On each side of a conveyor's tail, a sliding plate carries the tail pulley's bearing and moves it 63.5 mm either way under 700 N from a screw; 600 a year. From the pulley's axis, the plate rides on a guide edge 55 mm below and is held sideways by lips reaching down to 52 mm above, in a lane 12.7 mm wide under a flange 68 mm up, with 98 mm free toward the bed and 51 mm away from it at the ends of travel. The bearing has a 56 mm round housing and three M8 screws on a 76.2 mm circle, one straight up, which enter from outside with nothing reachable behind; two M8 bolts pass through 66 mm toward the bed, 20 mm above and below the axis, and the screw's push block, 78 mm high and centred on the axis's height, is joined to the outer face 82 to 95 mm toward the bed; the screw pushes on it 17 mm above the axis and 8.9 mm outside that face.

Nuts can't be reached behind the bearing, so its three screws need threads in the plate itself. That sets the thickness: 9.53 mm gives an M8 screw more than one diameter of thread, and leaves 3.2 mm of play in the 12.7 mm lane. Stress would allow far less. Beside the bearing opening, 700 N on 448 mm² is 1.6 MPa; the screw pushes 13.7 mm outside the plate's middle, and that bending, 9.6 N·m on 711 mm³, adds 13 MPa. The screw's 17 mm above the axis adds under 1 MPa, so it comes to 16 MPa at most, against the 235 MPa at which S235 yields.

The plate is 143 mm long, 95 mm toward the bed and 48 mm away from it, which nearly fills the space at both ends of travel. Round the bearing it rises 60 mm above the axis, 8 mm behind the lips. Toward the bed it rises only 41 mm, enough to back the push block.

The 60 mm opening clears the bearing's housing by 2 mm all round. The outline is laser-cut from S235 plate, then the five bolt holes are drilled and three of them tapped. All holes go right through, so the plate turned over fits the other side.

CAD program (build123d, mm):

```python
"""Slide plate. Carries a tail bearing between the guides; turned over, it serves the other side."""

import math
from build123d import *

INCH = 25.4
GAUGE = 3.04  # here the radius of the outline's corners
HOLE_M8 = 9
FLANGETTE_PCD = 3 * INCH
FLANGETTE_OPENING = 60  # the hole for the bearing's housing
SLIDE_T = 9.53
SLIDE_BACK, SLIDE_FRONT, SLIDE_STEP = 95, 48, 45  # from the pulley's axis
SLIDE_DOWN, SLIDE_UP, SLIDE_SHOULDER = 55, 60, 41
PACKER_AT = -66
PACKER_BOLTS = ((PACKER_AT, -20), (PACKER_AT, 20))


def panel(x0, x1, y0, y1, corner=0):
    """A rectangle between these edges; its corners are cut off if a size is given for them."""
    with BuildSketch() as face:
        with Locations((x0, y0)):
            Rectangle(x1 - x0, y1 - y0, align=Align.MIN)
        if corner:
            chamfer(face.vertices(), corner)
    return face.sketch


def circle_points(d, angles):
    return [(d / 2 * math.cos(math.radians(a)), d / 2 * math.sin(math.radians(a))) for a in angles]


FLANGETTE_BOLTS = circle_points(FLANGETTE_PCD, (90, 210, 330))

with BuildPart() as slide:
    with BuildSketch() as face:
        add(panel(-SLIDE_BACK, SLIDE_FRONT, -SLIDE_DOWN, SLIDE_SHOULDER))
        add(panel(-SLIDE_STEP, SLIDE_FRONT, 0, SLIDE_UP))
        fillet(face.vertices(), GAUGE)
        Circle(FLANGETTE_OPENING / 2, mode=Mode.SUBTRACT)
        with Locations(*FLANGETTE_BOLTS):
            Circle(8 / 2, mode=Mode.SUBTRACT)  # tapped M8
        with Locations(*PACKER_BOLTS):
            Circle(HOLE_M8 / 2, mode=Mode.SUBTRACT)
    extrude(amount=SLIDE_T)

result = slide.part
```
